- Needed: 3,600 a year, three in each welding robot.
- Job: the intermediate shaft of a two-stage spur gearbox that moves a main joint.
- Datum: the back of the inner bearing's cup; distances run along the shaft.
- Bearings: two 30203 taper rollers, bore 17 mm and 13.25 mm wide. The cups' backs are at 0 and 78.25 mm and face outward.
- It drives an output wheel of module 2 with 106 teeth, profile shift −0.4, at 118 mm centres. That rim spans 17 to 43 mm.
- It is driven by a 160-tooth wheel with a 20 mm bore and a hub 40 mm across, from 45 to 65 mm; the last 2 mm, toward the outer bearing, are 28 mm across.
- Torque: 50 Nm rated, 125 Nm peak, in both directions.
- Runs in oil. Play in the mesh must stay near 0.02 mm. Each housing's centres are measured, and its shaft is picked from tooth thickness classes 0.005 mm apart.

The centres leave room for 12 teeth. So few would be undercut, so I shift the profile by +0.4, which also matches the wheel's −0.4. The root circle is then 20.6 mm, too small to bore for a separate shaft, so teeth and shaft are one piece.

At peak the teeth carry 125 / 0.012 = 10.4 kN. Bending between the bearings gives about 190 MPa at the root circle, which is modest. The flanks decide the material: 16MnCr5, turned, hobbed, case-hardened, then ground on seats and flanks.

Both neighbouring diameters, 17 and 20 mm, lie below the roots, so the hob runs out freely. The teeth are 31.75 mm long and cover the wheel's rim on both sides.

The driven wheel is pressed on with 0.03 mm of interference, good for roughly 170 Nm. A 6 x 14 mm keyseat backs it up against reversing shocks. The seat stops 0.5 mm short of the hub's end, so the outer bearing bears on the hub and not on the shaft.

The part in CadQuery (millimetres):

```python
"""Layshaft. z runs along the shaft, and the brief's datum, the back of the inner bearing's cup, lies at z = 27."""

import math
import cadquery as cq


def polar(radius, angle):
    return radius * math.cos(math.radians(angle)), radius * math.sin(math.radians(angle))


PRESS = 0.03
LEAD_IN = 0.5
K6 = 0.012
MESH_PLAY = 0.02
MATCHED = MESH_PLAY / 2
LAYSHAFT_TEETH = (2, 12, 0.4, MATCHED)

Z_LAY_SEAT = 27
Z_FIRST_HUB = 72
Z_JOINT = 92
LAYSHAFT_KEY = (6, 14, 20, 82)  # DIN 6885: width, length, shaft, z of its middle


def gap_flank(module, teeth, shift, thinning, count=3):
    """Points (radius, degrees from the middle of a tooth gap) up an involute flank, from root to tip."""
    pitch, pressure = module * teeth / 2, math.radians(20)
    base, root, top = pitch * math.cos(pressure), pitch + module * (shift - 1.25), pitch + module * (shift + 1)
    half_gap = (module * (math.pi / 2 - 2 * shift * math.tan(pressure)) + thinning) / (2 * pitch)
    low = max(base, root)
    radii = [low + (top - low) * (k / (count - 1)) ** 1.3 for k in range(count)]
    rolled = [math.acos(base / r) for r in radii]
    points = [(r, math.degrees(half_gap + math.tan(a) - a - math.tan(pressure) + pressure)) for r, a in zip(radii, rolled)]
    return [(root, points[0][1])] + points if root < base - 0.01 else points


def make_teeth(gear, z0, z1):
    """Involute spur teeth between two levels; a tooth is centred on +x."""
    flank, step = gap_flank(*gear), 360 / gear[1]
    outline = cq.Workplane("XY", origin=(0, 0, z0))
    for k in range(gear[1]):
        rising, falling = ([polar(r, k * step + side * (step / 2 - angle)) for r, angle in flank] for side in (-1, 1))
        outline = outline.lineTo(*rising[0]) if k else outline.moveTo(*rising[0])
        outline = (
            outline.lineTo(*rising[1])
            .threePointArc(rising[2], rising[3])
            .lineTo(*falling[3])
            .threePointArc(falling[2], falling[1])
            .lineTo(*falling[0])
        )
    return outline.close().extrude(z1 - z0)


def make_keyseat(key):
    """The cutter of a keyseat on the +x side of a shaft."""
    width, length, shaft, middle = key
    floor = cq.Plane(origin=(shaft / 2 - width / 2 - 0.5, 0, middle), xDir=(0, 0, 1), normal=(1, 0, 0))
    return cq.Workplane(floor).slot2D(length, width).extrude(width)


def make_layshaft():
    # bearing journals, in one length from end to end
    journals = (
        cq.Workplane("XY", origin=(0, 0, Z_LAY_SEAT + 1))
        .circle((17 + K6) / 2)
        .extrude(Z_JOINT + 12.5 - (Z_LAY_SEAT + 1))
        .faces("<Z or >Z")
        .edges()
        .chamfer(LEAD_IN)
    )
    # seat of the pressed and keyed wheel
    seat = (
        cq.Workplane("XY", origin=(0, 0, Z_FIRST_HUB))
        .circle((20 + PRESS) / 2)
        .extrude(Z_JOINT - 0.5 - Z_FIRST_HUB)
        .faces(">Z")
        .edges()
        .chamfer(LEAD_IN)
    )
    teeth = make_teeth(LAYSHAFT_TEETH, Z_LAY_SEAT + 13.25, Z_FIRST_HUB)
    return journals.union(teeth).union(seat).cut(make_keyseat(LAYSHAFT_KEY))


result = make_layshaft()
```
